In a furnace's power feedthrough, a water-cooled copper stem with an M30 x 1.5 thread screws into the end of a graphite lead 50 mm in diameter, and a nut on the stem is to be tightened against the lead's end, to take the play out of the thread and help carry 1,260 A across the joint. From that end face, the stem's thread runs on for 25 mm toward the wall; stem, nut and lead are put together on the bench and then pushed as one through a 54 mm bore. The joint works in vacuum or argon on the cold side of the insulation, the nut must come undone again when a lead is replaced, and with 12 such joints a furnace and three furnaces a year, 36 are needed.

The nut is part of the current path, so it is turned from copper like the stem. It then conducts as well as the stem and grows with it when the joint warms. But bare copper threads gall on each other, and in vacuum they can seize, so a bare nut can't be relied on to come undone. Before the nut goes on, its thread and the stem's are therefore rubbed with dry graphite powder, without oil or grease; it keeps the copper surfaces apart and does no harm in the vacuum. Graphite slides poorly in a vacuum, but the nut is turned only in air. The film is renewed each time a lead is replaced.

Its outside is 48 mm, which leaves 3 mm all round in the 54 mm bore. The face that presses on the graphite is the full ring from 30 to 48 mm, 1,100 mm². If all the current crossed it, the density would be 1,260 / 1,100 = 1.1 A/mm². A hexagon small enough for the bore would cut into that face, so the nut stays round and is turned with a pin spanner. For this it has two opposite radial holes, 6 mm wide and 5 mm deep to the drill's shoulder; behind the drill point, 2.2 mm of copper remains over the thread.

At 16 mm high, the nut holds more than ten turns of thread. Of the 25 mm available, 9 mm is left for backing it off.

The part in FreeCAD (millimetres):

```python
"""Small contact nut."""

import FreeCAD as App
import Part
from FreeCAD import Vector

SMALL_FEED = dict(stem=30, nut=48)
CONTACT_NUT_H, SPANNER_PIN = 16, (6, 5)


def ring(bore, d, thickness):
    return Part.makeCylinder(d / 2, thickness).cut(Part.makeCylinder(bore / 2, thickness))


def spanner_holes(piece, across, z):
    d, depth = SPANNER_PIN
    tip = 0.3 * d
    for side in (1, -1):
        way = Vector(side, 0, 0)
        floor = Vector(side * (across / 2 - depth), 0, z)
        piece = piece.cut(Part.makeCylinder(d / 2, depth + 1, floor, way))
        piece = piece.cut(Part.makeCone(0, d / 2, tip, floor - way * tip, way))
    return piece


feed = SMALL_FEED

# Its thread and the stem's are rubbed with dry graphite powder before it goes on
piece = ring(feed["stem"], feed["nut"], CONTACT_NUT_H)
piece = spanner_holes(piece, feed["nut"], CONTACT_NUT_H / 2)

result = piece.removeSplitter()
Part.show(result)
```
